We need one side panel for a drone's electronics box, 200 a year. It closes the side where the pump's leads come out, against spray mist and rinsing.

Measure from the panel's middle, seen from outside. Mid-height is halfway from floor to deck, 24 mm above the floor.
- Floor and deck are 48 mm apart inside. The floor is 2 mm thick, with slots of 16.3 x 1.8 mm at -88, -8 and +88 mm.
- Under the deck runs a foam strip, 1.5 mm thick, which seals when pressed to 1 mm.
- Two posts behind the panel have M3 threads at ±108 mm, at mid-height.
- The corner panels leave 237 mm between them; sealant closes those seams.
- Two leads, 5 and 2.5 mm thick, pass at -60 mm, mid-height, in a rubber grommet that needs a 12 mm hole.

It carries no load beyond the seal's pressure.

The panel only has to close a gap and press a seal, so flat sheet is enough. I use 1.5 mm aluminium 6061-T6, laser-cut and anodised against fertiliser. It drops into the 1.8 mm slots with 0.3 mm of play.

The body of the panel is 236.8 x 47 mm. Standing on the floor, it ends 1 mm under the deck, which presses the foam from 1.5 to 1 mm. Three 16 mm tabs locate the lower edge without screws. They reach 1.85 mm into the 2 mm floor, so they don't stand out below.

Two 3.4 mm holes at ±108 mm take the M3 screws into the posts. The 12 mm grommet hole is cut in the same pass at -60 mm. With no bends, one laser program gives the finished outline.

CAD program (CadQuery, mm):

```python
"""Cable wall, seen from outside. The origin lies 24 mm above the floor, 0.5 mm above the middle of the panel's body."""

import cadquery as cq

M3_CLEAR = 3.4
BODY_INSIDE = 48
PLATE = 2
WALL = 1.5
WALL_LONG = 236.8
SEAL_GAP = 1
TAB, TAB_PLAY, TAB_X = 16, 0.3, (-88, -8, 88)
POST_X = 108
GROMMET_HOLE = 12
WALL_GROMMET_Y = -60


def wall_outline(long, tabs):
    """Its tabs stand in the lower plate, and its top edge presses the deck's seal."""
    # a bead of sealant closes the corner seams
    return (
        cq.Sketch()
        .push([(0, -SEAL_GAP / 2)])
        .rect(long, BODY_INSIDE - SEAL_GAP)
        .reset()
        .push([(x, -BODY_INSIDE / 2) for x in tabs])
        .rect(TAB, 2 * PLATE - TAB_PLAY)
        .reset()
        .clean()
    )


def make_side_wall():
    return (
        cq.Workplane("XY")
        .placeSketch(wall_outline(WALL_LONG, TAB_X))
        .extrude(WALL)
        .faces(">Z")
        .workplane(origin=(0, 0, 0))
        .pushPoints([(-POST_X, 0), (POST_X, 0)])
        .hole(M3_CLEAR)
    )


result = (
    make_side_wall()
    .faces(">Z")
    .workplane(origin=(0, 0, 0))
    .pushPoints([(WALL_GROMMET_Y, 0)])
    .hole(GROMMET_HOLE)
)
```
